Five switch decks and a rear cover, 67.5 mm long together, need pulling against the housing ahead of them. One bar on each side does it: 200,000 a year.

Datum: the front of the first deck, z = 0, and the switch's axis. The bar lies in a channel from x = 12.25 to 17.9, 6.9 wide, which opens to the outside at x = 19 through a slot 5.9 wide. It goes in from behind.

A thread-forming screw of 2.9 mm comes from the front at x = 15.3, and its point reaches z = 12.2. The cover's rear face is flat beside the channel, with 12 mm free behind it.

Live screw heads lie 5.8 mm from the switch's middle plane in every deck, so the bar must insulate. The load is the screw's clamping force; the switch weighs only 200 g. Terminal numbers will be read from the bar's outer face.

Steel would bring metal close to live screws in every deck, so the bar is moulded in PA6-GF30 V0, which insulates and has the stiffness to pull.

Its section is 6.6 x 5.35 mm, with a strip 5.6 wide that fills the slot, within about 0.1 mm of flush, and offers a face for the numbers. A head 2 mm thick and 10 wide bears on the rear cover.

The front end stops 0.9 mm short of the first deck's face. Without that gap the bar could meet the housing before the stack is tight.

The pilot hole tapers around 2.5 mm and ends at z = 14.7. The screw enters it by 12.2 - 0.9 = 11.3 mm, point included. Beyond z = 16.5 the bar is cored from its inner side, 3 mm wide, which leaves walls of about 1.8 mm and a back of 2.25 mm, strip included. The wide part's front edges have a 0.3 mm lead-in.

CAD program (build123d, mm):

```python
"""Tie bar. From the screw's axis at the front of the stack; x points outward."""

from math import radians, tan
from build123d import *

DRAFT = 0.6  # degrees, on moulded walls
LEAN = tan(radians(DRAFT))
PLAY = 0.15  # a side, between moulded walls and what they hold
SLIP = 0.1  # of the strip below flush, and of the head's taper, a side
LEAD_IN = 0.3  # on ends that are plugged in
WALL, CORE_R = 1.8, 0.6
DECKS = 5
PITCH = 13
BODY_W = 38
SKIN = 1.1
COVER_T = 2.5
STRIP_W, CAP_W, CAP_T, CAP_PROUD = 5.6, 6.4, 2, 0.6
BAR_W, BAR_X, BAR_BOSS, HEAD_W, HEAD_X = 6.6, 12.4, 16.5, 10, (9, 16.5)
TIE_X = 15.3
TIE_PILOT = 2.5
TIE_GAP = 0.9


def symmetric(*upper):
    """An outline from the corners of its upper half."""
    return [*[(x, -y) for x, y in upper], *reversed(upper)]


def tie_pilot():
    depth = BAR_BOSS - WALL
    return Solid.make_cone((TIE_PILOT + depth * LEAN) / 2, (TIE_PILOT - depth * LEAN) / 2, depth)


length = DECKS * PITCH + COVER_T
inner, shoulder, face = BAR_X - TIE_X, BODY_W / 2 - SKIN - PLAY - TIE_X, BODY_W / 2 - SLIP - TIE_X
with BuildPart() as bar:
    with BuildSketch(Plane.XY.offset(TIE_GAP)):
        Polygon(*symmetric((inner, BAR_W / 2 - (shoulder - inner) * LEAN), (shoulder, BAR_W / 2)), align=None)
        Rectangle(face, STRIP_W, align=(Align.MIN, Align.CENTER))
    extrude(amount=length - TIE_GAP)
    chamfer(bar.edges().group_by(Axis.Z)[0].filter_by(lambda e: e.center().X < shoulder - PLAY), LEAD_IN)
    with BuildSketch(Plane.XY.offset(length)):
        Polygon(*symmetric((HEAD_X[0] - TIE_X, HEAD_W / 2 - SLIP), (HEAD_X[1] - TIE_X, HEAD_W / 2), (shoulder, CAP_W / 2), (face + CAP_PROUD, CAP_W / 2)), align=None)
    extrude(amount=CAP_T)
    with BuildSketch(Plane.YZ.offset(inner)):  # coring
        with Locations((0, (BAR_BOSS + length - WALL) / 2)):
            RectangleRounded(BAR_W - 2 * WALL, length - WALL - BAR_BOSS, 2 * CORE_R)
    extrude(amount=shoulder - inner - SKIN, taper=1, mode=Mode.SUBTRACT)
    add(tie_pilot(), mode=Mode.SUBTRACT)

result = bar.part
```
